A dust bellows closes the gap between a robot's fixed pan and its lifting deck. Along each long side, top and bottom, the cloth's edge is squeezed by an outer strip against an inner backing. That backing is your part, and one shape should serve all four places: 600 a year.

Datum: the middle of the long side, on the strip's outer face. The side runs straight to 575 mm each way, then slants in to a point 740 along and 146 inward. There a like backing follows the deck's end, square to the long side; it starts 1.5 mm from the corner where the two backings' outer faces would meet. The strip is 2 mm thick and the cloth 1 mm. The strip's M6 screws are at 0 and ±360 mm and in the middle of each slant, 15 mm from the plate on which your part stands. That plate is steel, 1.5 mm thick on the pan and 3 mm on the deck. The bellows' folds begin 32 mm from it.

The seal must keep flour out. Nobody can reach behind the backing once the deck is on.

With no access from behind, the backing has to hold its own threads. Five 8.7 mm holes take self-clinching M6 nuts, pressed in while the band is loose.

The band is 3 mm S235, laser-cut and bent twice, by 41.5° each time, so that one piece follows the straight side and both slants. Neither of its two bends then has a joint where dust could get in. Its face lies 3 mm inside the strip's outer face: 2 mm of strip and 1 mm of cloth.

At 30 mm high it stops 2 mm short of the folds. The holes are at mid-height, so the same band fits standing on the pan or hanging under the deck. It is welded to either plate and also stiffens that plate's edge. The nuts' holes are masked when the welded assembly is powder-coated.

The strip alone doesn't make the seal tight against flour. At 2 mm thick it presses the cloth only near its screws, which are up to 360 mm apart. Each end of the band also stops 1.5 mm short of the corner, which leaves a slot about 0.3 mm wide beside the next backing. Elastic sealant closes both, laid from outside after coating, with the cloth's edge turned back. It fills both corner joints over their full height, and the seam between band and plate wherever the weld leaves that open. An unbroken 3 mm bead of it runs along the band's outer face, 25 mm from the plate, between the holes and the folds. The cloth is pressed into the wet bead and the strip screwed on. The designer of the end backings is asked to carry the same bead on along them, so that the ring closes. To change the bellows, the old bead has to be cut.

CAD program (build123d, mm):

```python
"""Side collar. The rim squeezes the bellows' cuff onto it"""

import math
from build123d import *

SKIN = 2
SHEET = 3
THICK = 8
CLINCH_HOLE = {4: 5.4, 5: 6.4, 6: 8.7, 8: 10.5}
DECK_X = 740
DECK_Y = 487
DECK_CUT = (165, 146)
DECK_PLAN = [(DECK_X, -DECK_Y + DECK_CUT[1]), (DECK_X, DECK_Y - DECK_CUT[1]), (DECK_X - DECK_CUT[0], DECK_Y), (-DECK_X + DECK_CUT[0], DECK_Y),
             (-DECK_X, DECK_Y - DECK_CUT[1]), (-DECK_X, -DECK_Y + DECK_CUT[1]), (-DECK_X + DECK_CUT[0], -DECK_Y), (DECK_X - DECK_CUT[0], -DECK_Y)]
COLLAR_H = 30
CUFF = 1
RIM_SCREW_X = (-360, 0, 360)
RIM_SCREW_Y = (-156, 156)


def moved_left(path, by, closed=False):
    """A path moved to its left, with mitred corners."""
    points = [Vector(p[0], p[1]) for p in path]
    ways = [(b - a).normalized() for a, b in zip(points, points[1:] + points[:1])]
    before, after = (ways[-1:] + ways[:-1], ways) if closed else (ways[:1] + ways[:-1], ways[:-1] + ways[-2:-1])
    moved = [p + Vector(-u.Y - v.Y, u.X + v.X) * (by / (1 + u.dot(v))) for p, u, v in zip(points, before, after)]
    return [(p.X, p.Y) for p in moved]


def outline(corners, soften=fillet):
    """A closed sketch; a third number rounds its corner to that radius."""
    area = sum(a[0] * b[1] - a[1] * b[0] for a, b in zip(corners, [*corners[1:], corners[0]]))
    with BuildSketch() as sketch:
        Polygon(*[c[:2] for c in corners[::1 if area > 0 else -1]], align=None)
        for c in corners:
            if len(c) > 2 and c[2]:
                soften(sketch.vertices().sort_by_distance(c[:2])[0], c[2])
    return sketch.sketch


def bent_faces(path, t, radius):
    """The corners, with their radii, of both faces of a bent sheet that lies left of path."""
    left = [None, *[(b[0] - a[0]) * (c[1] - b[1]) > (b[1] - a[1]) * (c[0] - b[0]) for a, b, c in zip(path, path[1:], path[2:])], None]
    right_face = [(*p, 0 if turn is None else radius + t * turn) for p, turn in zip(path, left)]
    left_face = [(*p, 0 if turn is None else radius + t * (not turn)) for p, turn in zip(moved_left(path, t), left)]
    return right_face, left_face


def strip(path, t, radius=None):
    """The section of a bent sheet that lies left of path."""
    right_face, left_face = bent_faces(path, t, radius or t)
    return outline(right_face + left_face[::-1])


def holes(plane, spots, d, reach=THICK):
    """Round holes through what lies within reach of the plane."""
    with Locations(plane), Locations(*spots):
        Cylinder(d / 2, 2 * reach, mode=Mode.SUBTRACT)


def upright(x, y, z, angle):
    """The plane of a wall through that point, looking outward at that angle from +x."""
    a = math.radians(angle)
    return Plane((x, y, z), (-math.sin(a), math.cos(a), 0), (math.cos(a), math.sin(a), 0))


def deck_plan(inset):
    return moved_left(DECK_PLAN, inset, closed=True)


def rim_faces(inset):
    """The planes of the screws in the band at -y and in the band at +x, that far inside the rims' outside."""
    plan, slant = deck_plan(inset), math.degrees(math.atan2(*DECK_CUT))
    side = [upright(x, inset - DECK_Y, 0, -90) for x in RIM_SCREW_X]
    for s, angle in ((1, -slant), (-1, slant - 180)):
        side.append(upright(s * (DECK_X - DECK_CUT[0] / 2), DECK_CUT[1] / 2 - DECK_Y, 0, angle).offset(-inset))
    return side, [upright(plan[0][0], y, 0, 0) for y in RIM_SCREW_Y]


inset = SKIN + CUFF
t = SHEET
high = COLLAR_H
screw_z = COLLAR_H / 2
hole = CLINCH_HOLE[6]

plan = [Vector(x, y + DECK_Y) for x, y in deck_plan(inset)]
ends = [tip + (root - tip).normalized() * (t / 2) for tip, root in ((plan[5], plan[6]), (plan[0], plan[7]))]  # sealant fills the joint left at each corner
with BuildPart() as band:
    extrude(strip([(p.X, p.Y) for p in (ends[0], plan[6], plan[7], ends[1])], t), amount=high)
    for face in rim_faces(inset)[0]:
        holes(Pos(0, DECK_Y, 0) * face.location, [(0, screw_z)], hole)

result = band.part
```
